We need the visible top of a toy quadcopter: body cover plus four glowing guard rings, within 190 × 190 × 45. Millimetres, origin on the floor at mid-body, y forward.

- Base plate: z 22 to 22.9. Its 1.4 screws come from below at (±41, 0), (0, ±41), ±(18.3, 7.9), (0, 31), and round each rotor at radii 9.2 and 36.2, 60° either side of outward, and 39.5 outward.
- Rotors at (±43, ±43): blades 68.6 across, lowest point z 29.3; gear 10.4 across, up to z 26; hub 5.1 above it.
- Motors: 7 across, 6.63 inboard, top z 22.4; keep them down.
- Light strips: radius 39 to 40, z 22.9 to 25.9.
- Button: 9.8 across at the crown and 9.9 at the flange, at (0, −9), crown z 37.8, flange 11.6 with its top at 31.1; it may rise 0.5.
- Emitter hoods: 5 across, z 25.5, 57 out on both axes. Under each, a tongue of the base plate fills the wall's opening: 6.3 wide at z 22, 5.8 at z 25.4.
- Foam pad: 5 square at (9.2, 0), top z 31.15.
- Battery socket flange: top z 23.7, y 21.9 to 27.6; keep it down near y 27, clear of its leads.

Wires stay hidden. It must take 1 m drops. 200,000 yearly.

Light has to pass and drops have to be survived, so this is translucent ABS, injection moulded in one piece with 0.9 mm walls.

Each ring is a channel 84 mm outside and 74 mm inside, open below, which the base plate closes into a box. The box ends at z 31, which keeps weight down, but the blades reach z 34.9: over a bare crown a finger would slide into them, and a craft that drops upside down would land on them. So each crown carries a lip, 0.9 mm thick at its top, up to z 36, which is 1.1 mm above the blades. The lip leaves off for 28 mm beside the canopy, where the dimple lies. There the canopy guards the blades up to z 38, and comes within 4.5 mm of the lip's ends, too close for a finger. The four lips add about 4.4 g to a craft of 73 g. Each motor then hovers on 1.30 A instead of 1.24 A, which is all that it bears for long, so the lips can't run on round the canopy side as well. Three hollow spokes, 5.8 mm wide with a roofed top at z 27.3, stay 2 mm under the blades. The inboard one hides the motor's leads.

The gear housing's mouth is 10.2 mm across, slightly less than the gear. Two toes reach down to z 22.5, 0.1 mm above each motor.

The canopy's four hollow sides run concentric with the rings and end at z 38. A tube guides the button from z 31.6 up, and a thin one below the roof carries the foam. All bosses point down with pilot holes of about 1.1 mm, so none of the shell's screws shows from above.

CAD program (build123d, mm):

```python
"""Upper shell."""

from functools import cache
from math import asin, atan2, cos, degrees, hypot, radians, sin, sqrt, tan
from build123d import *

WALL = 0.9  # the least that ABS fills
SLIP = 0.1
DRAFT = 1
FINE_DRAFT = 0.6  # bores and ribs
SHUT_DRAFT = 4  # side openings, where steel shuts on steel
SEAM_Z = 22  # the two shells meet here
PLATE_TOP = SEAM_Z + WALL
PITCH = 86
REACH = PITCH / sqrt(2)
ROTORS = [(135, -1, 29), (45, 1, 58), (-45, -1, 37), (-135, 1, 10)]
RING_OUT, RING_IN, RING_TOP = 42, 37, 31
CROWN_OUT, CROWN_IN, SHOULDER_Z = 40.8, 38.7, 29.2
RING_MID = (CROWN_OUT + CROWN_IN) / 2
DIMPLE_D, DIMPLE_DEPTH = 2.4, 0.3
LIP_TOP, LIP_GAP = 36, 28  # the blades reach z 34.9; in the gap the canopy guards them
WEB_END, DECK_Z = 57, 29.5
STOP_RIB_ANGLES = (-90, 90)
SPOKE_W, SPOKE_RIDGE_W, SPOKE_EAVES_Z, SPOKE_TOP = 5.8, 3, 25.6, 27.3
SPOKE_ANGLES = (-60, 60, 180)  # from the outward diagonal
TOP_Z = 38
TIP_AT, TIP_R, CANOPY_DRAFT, CANOPY_EDGE_R = 24.3, 2.7, 5, 1.7
FLARE_Z, FLARE_W = 31.3, 3.2
BUTTON_Y = -9
BUTTON_D = 10
GUIDE_Z = 31.6
HOUSING_R = 7
LOBE_R = 5.3
HOUSING_TOP = 28
MOUTH_R, MOUTH_LOBE_R, HOUSING_EDGE_R = 5.1, 3.4, 1.1
TOE_AT, TOE_BACK, TOE_Z, TOE_TOP = 2.6, 0.6, 22.5, 24  # two toes of the upper shell keep each motor down
MODULE = 0.3
PINION_TEETH = 11
GEAR_TEETH = 33
CENTRES = MODULE * (PINION_TEETH + GEAR_TEETH) / 2 + 0.03  # the mesh runs free and stays unbroken 0.1 either way
PILOT_D = 1.1
BOSS_D = 3.2
LONG_SCREW = 5
PILOT_L = 3.6
POD_SCREW_AT = 9.2
SPOKE_SCREW_AT, RIM_SCREW_AT = 36.2, (RING_OUT + RING_IN) / 2  # three screws close each ring
WEB_SCREW_AT = 41
SIDE_SCREW_AT, NOSE_SCREW_AT = (18.3, 7.9), 31  # the belly's screws
EYE_Z = 25.5
EYE_D = 5
EYE_NOTCH_W = 6
FLANGE_T = 0.8
KEEPER_Y = 26.9
BOARD_T = 0.8
BOARD_Z = 24.7
BOARD_TURN = 45
BOARD_TOP = BOARD_Z + BOARD_T
BAROMETER_AT = (6.5, -6.5)
BAROMETER_H = 0.95
FOAM_W = 5
FOAM_H = 5
FOAM_Z = BOARD_TOP + BAROMETER_H - 0.3  # the foam is stuck to a tube of the canopy; its bare face presses on the barometer's lid
UP = (Align.CENTER, Align.CENTER, Align.MIN)
DOWN = (Align.CENTER, Align.CENTER, Align.MAX)


def lean(height, angle=DRAFT):
    return height * tan(radians(angle))


def polar(radius, angle):
    return radius * cos(radians(angle)), radius * sin(radians(angle))


def level(z):
    return Plane.XY.offset(z)


RINGS = [Location((*polar(REACH, at), 0), at) for at, _, _ in ROTORS]
WEBS = [Location((0, 0, 0), at + 45) for at, _, _ in ROTORS]
POD_SCREWS = [Location((*polar(POD_SCREW_AT, a), 0), a) for a in SPOKE_ANGLES[:2]]
RING_SCREWS = [*(Location((*polar(SPOKE_SCREW_AT, a), 0), a) for a in SPOKE_ANGLES[:2]), Location((RIM_SCREW_AT, 0, 0))]
WEB_SCREWS = [web * Pos(WEB_SCREW_AT, 0) for web in WEBS]
RIGHT, LEFT = LUGS = [Location((0, 0, 0), a) for a in (0, 180)]
BELLY_SCREWS = [*(lug * Pos(*SIDE_SCREW_AT) for lug in LUGS), Pos(0, NOSE_SCREW_AT)]
FOAM = Location((0, 0, 0), BOARD_TURN) * Pos(*BAROMETER_AT, FOAM_Z)


def turned(*points):
    """A body of revolution about z, from its (radius, height) outline."""
    with BuildPart() as body:
        with BuildSketch(Plane.XZ):
            Polygon(*points, align=None)
        revolve(axis=Axis.Z)
    return body.part


def pear(z, radius, lobe_radius):
    """Plan of a gear housing: a circle round the rotor, run tangent into a smaller one round the motor."""
    a = 90 + degrees(asin((radius - lobe_radius) / CENTRES))
    (x, y), (lx, ly) = polar(radius, a), polar(lobe_radius, a)
    with BuildSketch(level(z)) as plan:
        with BuildLine():
            ThreePointArc((x, -y), (radius, 0), (x, y))
            Line((x, y), (lx - CENTRES, ly))
            ThreePointArc((lx - CENTRES, ly), (-CENTRES - lobe_radius, 0), (lx - CENTRES, -ly))
            Line((lx - CENTRES, -ly), (x, -y))
        make_face()
    return plan.sketch


def diamond(z, tip_radius):
    """Plan of the canopy: four hollow sides, concentric with the rings, between four round tips."""
    a = degrees(atan2(PITCH / 2, PITCH / 2 - TIP_AT))
    side_radius = hypot(PITCH / 2, PITCH / 2 - TIP_AT) - tip_radius
    x, y = polar(tip_radius, a)
    x += TIP_AT
    with BuildSketch(level(z)) as plan:
        with BuildLine():
            for quarter in range(4):
                at = lambda *p: Vector(*p).rotate(Axis.Z, 90 * quarter)
                ThreePointArc(at(x, -y), at(TIP_AT + tip_radius, 0), at(x, y))
                ThreePointArc(at(x, y), at(*polar(REACH - side_radius, 45)), at(y, x))
        make_face()
    return plan.sketch


def ring_section(inset):
    rise = SHOULDER_Z - SEAM_Z
    return turned((RING_IN + inset, SEAM_Z), (RING_OUT - inset, SEAM_Z),
                  (RING_OUT - inset - lean(rise), SHOULDER_Z - inset / 3), (CROWN_OUT - inset / 2, RING_TOP - inset),
                  (CROWN_IN + inset / 2, RING_TOP - inset), (RING_IN + inset + lean(rise), SHOULDER_Z - inset / 3))


def lip():
    """Stands on a ring's crown, higher than the blades, and leaves off beside the canopy, where the dimple lies."""
    root_z = RING_TOP - WALL / 2
    root = WALL / 2 + lean(LIP_TOP - root_z, FINE_DRAFT)
    with BuildPart() as fence:
        add(turned((RING_MID - root, root_z), (RING_MID + root, root_z), (RING_MID + WALL / 2, LIP_TOP), (RING_MID - WALL / 2, LIP_TOP)))
        with Locations((-RING_MID, 0, root_z - WALL)):
            Box(RING_MID, LIP_GAP, LIP_TOP, align=UP, mode=Mode.SUBTRACT)
    return fence.part


def spoke(inset):
    """A spoke along x, with its roofed top; with an inset, the channel inside it."""
    foot, ridge = SPOKE_W / 2 - inset, SPOKE_RIDGE_W / 2 - inset / 2
    eaves = foot - lean(SPOKE_EAVES_Z - SEAM_Z)
    start, end = MOUTH_R + 0.2 - inset, RING_IN + WALL / 2 + inset
    with BuildPart() as bar:
        with BuildSketch(Plane.YZ.offset(start)) as section:
            Polygon((-foot, SEAM_Z), (foot, SEAM_Z), (eaves, SPOKE_EAVES_Z - inset / 2), (ridge, SPOKE_TOP - inset),
                    (-ridge, SPOKE_TOP - inset), (-eaves, SPOKE_EAVES_Z - inset / 2), align=None)
            fillet([v for v in section.vertices() if v.Y > PLATE_TOP], 1.5 - inset)
        extrude(amount=end - start)
    return bar.part


def spoke_places():
    return [Location((0, 0, 0), a) for a in SPOKE_ANGLES]


def deck(inset, ring_radius):
    """The body and its four webs, out to the middle of the rings."""
    with BuildPart() as slab:
        with BuildSketch(level(SEAM_Z)):
            Rectangle(2 * (WEB_END - inset), 2 * (WEB_END - inset))
        extrude(amount=DECK_Z - inset - SEAM_Z, taper=DRAFT)
        with Locations(*RINGS):
            Cylinder(ring_radius, TOP_Z, align=UP, mode=Mode.SUBTRACT)
    return slab.part


def canopy(inset):
    foot_z = FLARE_Z - 1
    with BuildPart() as hood:
        extrude(diamond(foot_z - inset, TIP_R - inset + lean(inset, CANOPY_DRAFT)), amount=TOP_Z - foot_z, taper=CANOPY_DRAFT)
        fillet(hood.edges().group_by(Axis.Z)[-1], CANOPY_EDGE_R - inset)
        loft([diamond(DECK_Z - 0.2 - inset, TIP_R + FLARE_W - inset / 2), diamond(FLARE_Z + 0.3 - inset, TIP_R - 0.5 - inset / 2 - inset / 3)], ruled=True)
    return hood.part


@cache
def guard_skin():
    """One ring with its spokes and the upper half of the gear housing, as seen from outside."""
    with BuildPart() as guard:
        extrude(pear(SEAM_Z, HOUSING_R, LOBE_R), amount=HOUSING_TOP - SEAM_Z, taper=DRAFT)
        fillet(guard.edges().group_by(Axis.Z)[-1], HOUSING_EDGE_R)
        with Locations(*spoke_places()):
            add(spoke(0))
        add(ring_section(0))
        add(lip())
        with Locations((-RING_MID, 0, RING_TOP)):
            Cone(DIMPLE_D / 2 - DIMPLE_DEPTH, DIMPLE_D / 2, DIMPLE_DEPTH, align=DOWN, mode=Mode.SUBTRACT)
    return guard.part


@cache
def guard_room():
    """The light channel, the spokes' channels and the room of the gears, less their bosses and ribs."""
    with BuildPart() as room:
        extrude(pear(SEAM_Z, HOUSING_R - WALL, LOBE_R - WALL), amount=HOUSING_TOP - WALL - SEAM_Z, taper=DRAFT)
        with Locations(*spoke_places()):
            add(spoke(WALL))
        add(ring_section(WALL))
        with BuildSketch(level(PLATE_TOP)):
            with Locations(*POD_SCREWS, *RING_SCREWS[:2]):
                Rectangle(BOSS_D, SPOKE_W - WALL)
        extrude(amount=SPOKE_TOP - PLATE_TOP, taper=-FINE_DRAFT, mode=Mode.SUBTRACT)
        with BuildSketch(level(PLATE_TOP)):
            with Locations(RING_SCREWS[2]):
                Rectangle(RING_OUT - RING_IN - WALL, BOSS_D - 0.2)
        extrude(amount=RING_TOP - PLATE_TOP, taper=-FINE_DRAFT, mode=Mode.SUBTRACT)
        with BuildSketch(level(TOE_Z)):
            with Locations((-CENTRES - TOE_BACK, 0)):
                Rectangle(WALL + SLIP, 2 * LOBE_R)
                Rectangle(2 * WALL, 2 * TOE_AT, mode=Mode.SUBTRACT)
        extrude(amount=HOUSING_TOP - TOE_Z, taper=-FINE_DRAFT, mode=Mode.SUBTRACT)
        extrude(pear(TOE_TOP, MOUTH_R, MOUTH_LOBE_R), amount=HOUSING_TOP - TOE_TOP)
        with Locations(*[screw * Pos(0, 0, PLATE_TOP) for screw in POD_SCREWS + RING_SCREWS[:2]]):
            Cylinder(PILOT_D / 2, PILOT_L, align=UP)
        with Locations(RING_SCREWS[2] * Pos(0, 0, PLATE_TOP)):  # cored up to the crown, against sink
            Cone(PILOT_D / 2 + 0.03, PILOT_D / 2 - 0.05, RING_TOP - WALL - PLATE_TOP, align=UP)
        for a in STOP_RIB_ANGLES:  # the base plate's rim lies against these
            with BuildSketch(level(PLATE_TOP)):
                with Locations(Location((*polar(RING_OUT - WALL, a), 0), a)):
                    Rectangle(1.6, WALL)
            extrude(amount=RING_TOP - PLATE_TOP, taper=-FINE_DRAFT, mode=Mode.SUBTRACT)
    return room.part


def eye_outline(play):
    """The lower part of the opening in a web's end, which the base plate's tongue fills."""
    half, flare = EYE_NOTCH_W / 2 - play, lean(EYE_Z - SEAM_Z, SHUT_DRAFT)
    return (-half - flare, SEAM_Z), (half + flare, SEAM_Z), (half, EYE_Z - play), (-half, EYE_Z - play)


def eye_notch():
    """The opening for an infrared head. It runs right through the wall, and its outer end leans."""
    crown = EYE_Z + EYE_D / 2
    with BuildPart() as notch:
        with BuildSketch(Plane.YZ.offset(WEB_END - WALL - 0.4)):
            Polygon(*eye_outline(0), align=None)
            with Locations((0, EYE_Z)):
                Circle(EYE_D / 2)
        extrude(amount=3 * WALL)
        split(bisect_by=Plane((WEB_END, 0, crown), z_dir=(-1, 0, -lean(1, SHUT_DRAFT))))
    return notch.part


@cache
def body_room():
    """The room in the body, webs and canopy, less what hangs from its roof."""
    with BuildPart() as room:
        add(deck(WALL, RING_MID - 0.2))
        add(canopy(WALL))
        with Locations(*[screw * Pos(0, 0, PLATE_TOP) for screw in WEB_SCREWS + BELLY_SCREWS]):
            Cone(BOSS_D / 2 - SLIP, BOSS_D / 2, RING_TOP - PLATE_TOP, align=UP, mode=Mode.SUBTRACT)
            Cylinder(PILOT_D / 2, LONG_SCREW, align=UP)
        with BuildSketch(level(PLATE_TOP + FLANGE_T)):  # keeps the battery socket down
            with Locations((0, KEEPER_Y)):
                Rectangle(BOSS_D, WALL)
        extrude(amount=RING_TOP - PLATE_TOP, taper=-FINE_DRAFT, mode=Mode.SUBTRACT)
        with Locations(FOAM * Pos(0, 0, FOAM_H)):  # carries the barometer's foam
            height, radius = TOP_Z - WALL - FOAM_Z - FOAM_H, FOAM_W / 2 - 0.3
            add(turned((radius - WALL, 0), (radius, 0), (radius + lean(height, FINE_DRAFT), height), (radius - WALL - lean(height, FINE_DRAFT), height)), mode=Mode.SUBTRACT)
    return room.part


def guide_r(z):
    """The bore that guides the button."""
    return BUTTON_D / 2 + lean(TOP_Z - z, FINE_DRAFT)


@cache
def make_upper_shell():
    with BuildPart() as shell:
        add(deck(0, RING_MID))
        add(canopy(0))
        with Locations(*RINGS):
            add(guard_skin())
        with Locations(*RINGS):
            add(guard_room(), mode=Mode.SUBTRACT)
        add(body_room(), mode=Mode.SUBTRACT)
        with Locations(*WEBS):
            add(eye_notch(), mode=Mode.SUBTRACT)
        with Locations((0, BUTTON_Y, GUIDE_Z)):
            Cone(guide_r(GUIDE_Z) + WALL - SLIP, guide_r(GUIDE_Z) + WALL, TOP_Z - WALL / 2 - GUIDE_Z, align=UP)
            Cone(guide_r(GUIDE_Z), guide_r(TOP_Z), TOP_Z - GUIDE_Z, align=UP, mode=Mode.SUBTRACT)
    return shell.part


result = make_upper_shell()
```
